The user switches the monitor on with this button, a bright accent on a silver deck. Datum: the button's vertical axis and the deck's surface, z up, in mm.

The deck has a dish, 19 across and 1.4 deep. From its floor a round bore of 14.5 goes down to z = -4.1, where its sleeve ends; the sleeve is 17.7 across outside. A clear light pin, 3.3 across, is to be carried in the button's middle, with its tip at z = 0.1. The pin's shoulder, 4.6 across, seats upward at z = -1.8. Below, the pin widens to about 8 at z = -5.5, and its stem rests on a switch with 0.3 of stroke and 1.6 N, which also returns the button.

The button must not lift out, nor may tolerances hold the switch down. It goes in from below. Make 100,000 a year.

A bright finish that takes daily touch suggests chrome-plated ABS. The button is a hollow round cap, so it works whichever way it is turned.

The cap is 14 mm across in the 14.5 mm bore. With 15 µm of plating a side, more than 0.2 mm of play remains all round. Its domed top ends 0.2 mm below the deck, inside the dish, where a finger finds it.

A 17 mm flange, 1 mm thick, keeps it in. The flange overlaps the bore by 1.25 mm a side and rests 0.4 mm below the sleeve, so tolerances use up free lift before they press the switch.

The middle has a 3.5 mm hole for the pin and a flat seat at z = -1.8 for its shoulder. The seat stays unplated for the glue. The hollow is 11.4 mm wide at the bottom and clears the widening pin.

The part in CadQuery (millimetres):

```python
"""Power button. At its height over the desk; the flange keeps it under the deck's sleeve."""

import cadquery as cq

KEY_PLAY = 0.4  # between the button's flange and the deck's sleeve, so that no tolerance holds the switch down
DECK_Z = 26
BUTTON_D = 14
LENS_D = 3.5
SLEEVE_Z, CAP_Z = 21.9, 24.2
BUTTON_Z = SLEEVE_Z - KEY_PLAY - 1

r = BUTTON_D / 2
result = (
    cq.Workplane("XZ")
    .polyline([
        (LENS_D / 2, DECK_Z - 0.2), (LENS_D / 2, CAP_Z), (r - 2.5, CAP_Z), (r - 1.4, CAP_Z - 0.5),
        (r - 1.3, BUTTON_Z), (r + 1.5, BUTTON_Z), (r + 1.5, BUTTON_Z + 1), (r, BUTTON_Z + 1),
        (r - 0.1, DECK_Z - 1.2),
    ])
    .radiusArc((LENS_D / 2, DECK_Z - 0.2), -16)
    .close()
    .revolve(360, (0, 0, 0), (0, 1, 0))
)
```
